A motor's power receptacle is fitted from inside a cast box and drawn up against its roof. This part takes the four screws that come in from outside.

- Receptacle flange: 38.1 mm square, 3.2 mm thick, with four plain 3.2 mm holes on a 29.4 mm square.
- Behind the flange a round tail, 28 mm across and 7 mm long, carries the solder cups.
- Screws: M3, countersunk, 10 mm long overall. They cross 2.4 mm of roof, a gasket squeezed to 0.85 mm and the flange.
- The box inside is about 42 mm square there, with 8.5 mm corner radii and, on one side, a rib 19.5 mm from the middle. No spanner fits beside the tail. The box's own four M3 screws run down through its corners, on a 38 mm square about the same middle.
- The screws must press the gasket evenly and hold when a plug is screwed on and off.
- Damp air is possible before the box is closed.
- 20 000 a year.

Four loose nuts would be hard to hold in that box, so one plate carries all four threads and can't turn.

The screws have 10 − 2.4 − 0.85 − 3.2 = 3.55 mm left beyond the flange. A 3 mm plate uses nearly all of it: six turns of M3 thread, with the tips just through.

The outline repeats the receptacle's flange, 38.1 mm square with 4.35 mm corners. It therefore backs the flange everywhere and clears the box's rounded corners by about 1 mm, the rib by 0.4 mm and the box's own screws, which pass its corners, by only 0.2 mm. The 28.6 mm bore slips over the tail with 0.3 mm all round. At the narrowest, 4.75 mm of steel is left between bore and edge, stiff enough to spread the screws' pull over the gasket.

Mild steel gives better threads than soft aluminium and is cheap to blank. A compound die cuts outline and bore, a jig guides drill and tap, and zinc plating keeps off rust.

CAD program (FreeCAD, mm):

```python
"""Nut plate. Draws the power receptacle up against the box's roof"""

import FreeCAD as App
import Part
from FreeCAD import Vector

MS_FLANGE = 38.1
MS_HOLES = 29.4
MS_TAIL = 28
NUT_PLATE_T, NUT_PLATE_BORE = 3, MS_TAIL + 0.6


def four(x, y):
    return [(x, y), (-x, y), (-x, -y), (x, -y)]


MS_SPOTS = four(MS_HOLES / 2, MS_HOLES / 2)


def ms_flange(hole, thickness):
    """The receptacle's square flange with its four holes."""
    flange = Part.makeBox(
        MS_FLANGE, MS_FLANGE, thickness, Vector(-MS_FLANGE / 2, -MS_FLANGE / 2, 0)
    )
    corners = [e for e in flange.Edges if e.BoundBox.ZLength > thickness / 2]
    flange = flange.makeFillet((MS_FLANGE - MS_HOLES) / 2, corners)
    holes = [Part.makeCylinder(hole / 2, thickness, Vector(x, y, 0)) for x, y in MS_SPOTS]
    return flange.cut(holes)


plate = ms_flange(3, NUT_PLATE_T)  # M3
plate = plate.cut(Part.makeCylinder(NUT_PLATE_BORE / 2, NUT_PLATE_T))

result = plate
Part.show(result)
```
